This arm joins the two motors of a desktop camera gimbal. Heights are from the table, x from the vertical pan axis; +y is the rear.

- Pan motor, 35 mm across: fixed face up at z 32.
- Tilt motor, 30 × 23.5 mm: axis along x at z 65, fixed face at x -43, turning face toward +x.
- Each fixed face has three M2 threads on a 23.5 mm circle, one of them opposite the motor's lead socket. Only the 10 mm of the motor next to this face stand still; the rest of its outside turns.
- Base collar: bore 39.8 mm, top at z 23.6. Its 6° stop tooth at -x rises to z 20.5 from radius 18, flanks leaning 17°. The ledge it stands on, at z 16.8, runs all round. Pan: 345°.
- Tilting sleeve, 33.6 mm across: rim at x -32.2, with a 198° track 1.6 mm deep, from 75° ahead of the bottom to 123° behind. Tilt: ±90°.
- The camera swings at 27 mm radius, from x -16 to 25.
- A harness joins the motors; plugs 10.3 × 5.4 × 2.4 mm.
- Load: 50 N down at x 4.5.
- Keep within 55 mm of the pan axis. 500 yearly, indoors.

Two motor seats at right angles and a hidden cable way between them suit powder printing: PA12, in one piece, with the channel open at both ends and at a window so that the powder falls out.

A 38.4 mm cap holds the pan motor and a 33.6 mm cup the tilt motor, each against a 2.5 mm end wall with three countersunk screws. The crank between them is 13 mm wide. Its channel, 8 × 3.4 mm at the slope, passes a plug end first.

The slope is the weak section, 6.6 mm thick: 50 N × 42 mm / 86 mm³ = 24 MPa. R3 blends ease the inside corners; the peak there needs a test.

The cup's wall is only 1.5 mm. A 90° saddle therefore lets the motor rest directly over the arm's neck.

Stops follow from the travels: a 9° tooth under the cap (360 - 345 - 6), and an 18° lug on the cup (198 - 180).

The part in build123d (millimetres):

```python
"""Arm."""

from math import radians, sqrt, tan
from build123d import *

PLAY, RUN_GAP = 0.3, 0.5  # a side, at printed faces that stand still, and that pass each other
LEAD_IN = 0.4
M2_CLEAR = 2.4
M2_HEAD = 4.5
PITCH_Z = 65
YAW_TRAVEL = 345 / 2
YAW_D = 35
PITCH_D = 30
LID_PCD = 23.5
CAP_D, CAP_TOP, SKIRT_Z, CAP_RECESS_D = 38.4, 35, 21, 30
RECESS, END_WALL, HEAD_SINK = 0.5, 2.5, 0.2
CUP_D, CUP_X, CUP_L, RIM_R = 33.6, -46, 13.3, 0.7
CUP_RECESS_D, SADDLE = 29, 90
ARM_W, ARM_WALL, ARM_SIDE = 13, 1.6, 2.5  # the channel, 8 x 3.4 at the slope and 7.2 wide from NECK_Z up, passes a servo plug end first
ARM_LOW, ARM_HIGH, ARM_INNER_X = 25.2, 34.7, -35.6
KNEE_OUT_X, KNEE_IN_X = -28, -28.2  # where the 45 degree slope starts, below and above
KNEE_R, NECK_R = 3, 1  # blends in the crank's inside corners, and where it meets the cup
WIRE_WINDOW_Z, WIRE_SLOT_W, NECK_Z = 44.5, 7.2, 39  # from NECK_Z up, the channel is as narrow as its window
PITCH_LUG, PITCH_LUG_L = (15, 33), 1.6  # degrees behind the bottom
CAP_TOOTH, YAW_LUG_H, YAW_FLANK = 9, 3.7, 17  # yaw stop: degrees wide, height, and a lean of its flanks that friction locks
COLLAR_TOOTH = 360 - 2 * YAW_TRAVEL - CAP_TOOTH  # narrower, as the collar's wall backs it
COLLAR_BORE = 39.8
WELL_BORE = YAW_D + 2 * RUN_GAP
CUT = Mode.SUBTRACT


def block(x0, x1, y0, y1, z0, z1, mode=Mode.ADD):
    """A box between two corners."""
    with Locations((x0, y0, z0)):
        Box(x1 - x0, y1 - y0, z1 - z0, align=Align.MIN, mode=mode)


def rod(d, z0, z1, mode=Mode.ADD):
    """A cylinder along z at each current location."""
    with Locations((0, 0, (z0 + z1) / 2)):
        Cylinder(d / 2, z1 - z0, mode=mode)


def section(*points, plane=Plane.XZ):
    """A closed outline of straight lines; on the default plane its points are (radius, z)."""
    with BuildSketch(plane) as outline:
        Polygon(*points, align=None)
    return outline.sketch


def ring(r0, r1, z0, z1, start=0):
    """The section of a ring, turned about z to the angle where a sector starts."""
    return section((r0, z0), (r1, z0), (r1, z1), (r0, z1), plane=Plane.XZ.rotated((0, 0, start)))


def countersink(d, head, depth, sunk=0):
    """A hole down from each current location, for a 90 degree head that lies `sunk` below it."""
    with Locations((0, 0, -sunk)):
        CounterSinkHole(d / 2, head / 2, depth, counter_sink_angle=90)
    if sunk:
        rod(head, -sunk, 0, CUT)


def lid_holes():
    return PolarLocations(LID_PCD / 2, 3)


def stop_tooth(hanging):
    """A tooth of the yaw stop, on +x and widest at its root. The hanging and the standing one meet flank on flank."""
    middle, sense = SKIRT_Z - (YAW_LUG_H + RUN_GAP) / 2, 1 if hanging else -1
    tip, root = middle - sense * (YAW_LUG_H - RUN_GAP) / 2, middle + sense * (YAW_LUG_H + RUN_GAP)
    inner, outer = WELL_BORE / 2, COLLAR_BORE / 2 + (-RUN_GAP if hanging else RUN_GAP)
    half = radians(CAP_TOOTH if hanging else COLLAR_TOOTH) / 2
    with BuildPart() as tooth:
        for x in (inner - 1, outer + 1):
            widths = [(x * tan(half) + abs(z - middle) * way * tan(radians(YAW_FLANK)), z) for z, way in ((tip, -1), (root, 1))]
            add(section(*widths, *[(-y, z) for y, z in reversed(widths)], plane=Plane.YZ.offset(x)))
        loft()
        revolve(ring(inner, outer, tip, root, -20), Axis.Z, 40, mode=Mode.INTERSECT)
    return tooth.part


def crank(inset):
    """The arm's side outline, drawn in by inset."""
    slide = inset * (sqrt(2) - 1)
    low, high, outer, inner = ARM_LOW + inset, ARM_HIGH - inset, CUP_X + inset, ARM_INNER_X - inset
    knee_out, knee_in = KNEE_OUT_X + slide, KNEE_IN_X - slide
    root, neck = -YAW_D / 2 + 3, PITCH_Z - PITCH_D / 2 + 3
    return section((root, low), (root, high), (knee_in, high), (inner, high + knee_in - inner),
                   (inner, neck), (outer, neck), (outer, low + knee_out - outer), (knee_out, low))


def knees(edges, inset):
    """The crank's two inside corners."""
    return edges.filter_by(Axis.Y).filter_by_position(Axis.X, ARM_INNER_X - inset, KNEE_IN_X).filter_by_position(Axis.Z, ARM_HIGH - inset, WIRE_WINDOW_Z)


cap_r, cup_r, cap_bore, cup_bore = CAP_D / 2, CUP_D / 2, YAW_D / 2 + PLAY, PITCH_D / 2 + PLAY
yaw_seat, pitch_seat, tooth = CAP_TOP - RECESS - END_WALL, RECESS + END_WALL, stop_tooth(True)
cup_plane = Plane(origin=(CUP_X, 0, PITCH_Z), x_dir=(0, 0, -1), z_dir=(1, 0, 0))
with BuildPart() as cup:  # along z from its outer face; angles run from the bottom toward the rear
    rod(CUP_D, 0, CUP_L)
    fillet(cup.edges().sort_by(Axis.Z)[0], RIM_R)
with BuildPart() as lug:  # the pitch stop, and a saddle over the arm: the motor rests on it, so that the cheeks carry the head and not the cup's thin wall
    saddle_r = PITCH_D / 2
    revolve(section((saddle_r, pitch_seat), (cup_r - 1, pitch_seat), (cup_r - 1, CUP_L - LEAD_IN), (cup_bore, CUP_L - LEAD_IN), (saddle_r, CUP_L - 2 * LEAD_IN),
                    plane=Plane.XZ.rotated((0, 0, -SADDLE / 2))), Axis.Z, SADDLE)
    revolve(ring(PITCH_D / 2 + RUN_GAP, cup_r, CUP_L - 1, CUP_L + PITCH_LUG_L, PITCH_LUG[0]), Axis.Z, PITCH_LUG[1] - PITCH_LUG[0])
with BuildPart() as cup_room:
    rod(CUP_RECESS_D, 0, RECESS)
    revolve(section((0, pitch_seat), (cup_bore, pitch_seat), (cup_bore, CUP_L - LEAD_IN), (cup_bore + LEAD_IN, CUP_L), (0, CUP_L)), Axis.Z)
with BuildPart() as channel:
    extrude(crank(ARM_WALL), ARM_W / 2 - ARM_SIDE, both=True)
    fillet(knees(channel.edges(), ARM_WALL), KNEE_R)
    block(-cap_r - 2, 0, -ARM_W, ARM_W, yaw_seat, CAP_TOP, CUT)
    extrude(section((CUP_X + ARM_WALL, WIRE_WINDOW_Z + 1), (CUP_X + pitch_seat, PITCH_Z - cup_bore), (CUP_X + pitch_seat, PITCH_Z), (CUP_X, PITCH_Z)), ARM_W, both=True, mode=CUT)
    with GridLocations(1, WIRE_SLOT_W + 2, 1, 2):
        block(CUP_X, 0, -1, 1, NECK_Z, PITCH_Z, CUT)
with BuildPart() as blends:
    y, z = ARM_W / 2 + NECK_R, PITCH_Z - sqrt((cup_r + NECK_R) ** 2 - (ARM_W / 2 + NECK_R) ** 2)
    with BuildSketch(Plane.YZ.offset(CUP_X + RIM_R)):
        Polygon((-y, z), (y, z), (0, PITCH_Z), align=None)
        with Locations((-y, z), (y, z)):
            Circle(NECK_R, mode=CUT)
    extrude(amount=ARM_INNER_X - PLAY - CUP_X - RIM_R)
with BuildPart() as arm:
    extrude(crank(0), ARM_W / 2, both=True)
    fillet(knees(arm.edges(), 0), KNEE_R)
    chamfer(arm.edges().filter_by(Plane.XZ).filter_by_position(Axis.Z, 0, PITCH_Z - cup_r).filter_by_position(Axis.X, CUP_X - 1, -cap_r), PLAY)
    with BuildSketch(Plane.XZ) as cap:
        Polygon((0, SKIRT_Z), (cap_r, SKIRT_Z), (cap_r, CAP_TOP), (0, CAP_TOP), align=None)
        fillet(cap.vertices().sort_by_distance((cap_r, CAP_TOP, 0))[0], RIM_R)
    revolve(axis=Axis.Z)
    add(cup_plane * cup.part)
    add(blends.part)
    # motor seats, and the recess in each end wall
    revolve(section((0, SKIRT_Z), (cap_bore + LEAD_IN, SKIRT_Z), (cap_bore, SKIRT_Z + LEAD_IN), (cap_bore, yaw_seat), (0, yaw_seat)), Axis.Z, mode=CUT)
    rod(CAP_RECESS_D, CAP_TOP - RECESS, CAP_TOP, CUT)
    add(cup_plane * cup_room.part, mode=CUT)
    add(cup_plane * lug.part)
    # yaw stop
    add(tooth)
    # the lead's channel, its window, and slots by which it follows each motor in
    add(channel.part, mode=CUT)
    with BuildSketch(Plane.YZ.offset(ARM_INNER_X - ARM_WALL - 1)):
        with Locations((0, WIRE_WINDOW_Z)):
            RectangleRounded(WIRE_SLOT_W, 9, NECK_R, align=(Align.CENTER, Align.MIN))
    extrude(amount=CUP_L, mode=CUT)
    block(-cap_r - 1, -cap_bore + 1, ARM_SIDE - ARM_W / 2, ARM_W / 2 - ARM_SIDE, SKIRT_Z, ARM_LOW + ARM_WALL + 1, CUT)
    with Locations((0, 0, CAP_TOP - RECESS)), lid_holes():
        countersink(M2_CLEAR, M2_HEAD, END_WALL, HEAD_SINK)
    with Locations(Plane(origin=(CUP_X + RECESS, 0, PITCH_Z), x_dir=(0, 0, 1), z_dir=(-1, 0, 0))), lid_holes():
        countersink(M2_CLEAR, M2_HEAD, END_WALL, HEAD_SINK)

result = arm.part
```
